A shaker's controller needs to know its crank's speed, from 100 to 1,100 rpm. Please design the wheel that an optical fork reads. It turns with the crank.

From the shaft's axis: the wheel lies on a hub 30 mm in diameter, round a neck of 16 mm. Two M3 screws at (±11, -4) go through it into the hub, and balance weights clamp it from above. The fork's beam passes at a radius of 41.5 mm. Its gap is 3 mm high, with the wheel meant to run in the middle, and is closed at a radius of 47 mm. The controller wants at least 40 pulses a second at the lowest speed.

Air inside the housing can be damp. One per shaker, 3,000 a year.

At 100 rpm, 40 pulses a second need 24 slots. I use 30, which gives 50 a second, and 550 at 1,100 rpm.

The disc is laser-cut from 0.5 mm stainless 304. It blocks the beam, needs no plating in damp air, and leaves 1.25 mm above and below in the fork's gap. A printed or moulded wheel would have to be thicker in the same gap.

The slots are 2.5 mm wide and run from 39.25 to 43.75 mm radius, so the beam stays inside them even if the disc runs a little out of true. About 6 mm of metal is left between them, and a closed rim 1.25 mm wide keeps the teeth from being bent in handling. At 90 mm across, the edge passes the closed end of the fork with 2 mm to spare.

The middle hole is 16.2 mm and centres on the neck. The two 3.4 mm holes only pass the screws.

CAD program (FreeCAD, mm):

```python
"""Slotted disc."""

import FreeCAD as App
import Part
from FreeCAD import Vector

NECK_D = 16
WEIGHT_SCREW = (11, -4)
DISC_D, DISC_T, DISC_SLOTS, SLOT_R = 90, 0.5, 30, 41.5
CLEAR = {3: 3.4, 4: 4.5, 5: 5.5}  # ISO 273 medium
WEIGHT_SCREWS = [(s * WEIGHT_SCREW[0], WEIGHT_SCREW[1]) for s in (-1, 1)]


def hub_holes():
    holes = [Part.makeCylinder(NECK_D / 2 + 0.1, DISC_T)]
    for x, y in WEIGHT_SCREWS:
        holes.append(Part.makeCylinder(CLEAR[3] / 2, DISC_T, Vector(x, y, 0)))
    return holes


def radial_slot(length, width):
    r = width / 2
    x1 = SLOT_R - length / 2 + r
    x2 = SLOT_R + length / 2 - r
    wire = Part.Wire([
        Part.LineSegment(Vector(x1, -r, 0), Vector(x2, -r, 0)).toShape(),
        Part.Arc(Vector(x2, -r, 0), Vector(x2 + r, 0, 0), Vector(x2, r, 0)).toShape(),
        Part.LineSegment(Vector(x2, r, 0), Vector(x1, r, 0)).toShape(),
        Part.Arc(Vector(x1, r, 0), Vector(x1 - r, 0, 0), Vector(x1, -r, 0)).toShape(),
    ])
    return Part.Face(wire).extrude(Vector(0, 0, DISC_T))


slot = radial_slot(4.5, 2.5)
slots = [slot.rotated(Vector(0, 0, 0), Vector(0, 0, 1), i * 360 / DISC_SLOTS)
         for i in range(DISC_SLOTS)]

disc = Part.makeCylinder(DISC_D / 2, DISC_T)
disc = disc.cut(hub_holes() + slots)

result = disc
Part.show(result)
```
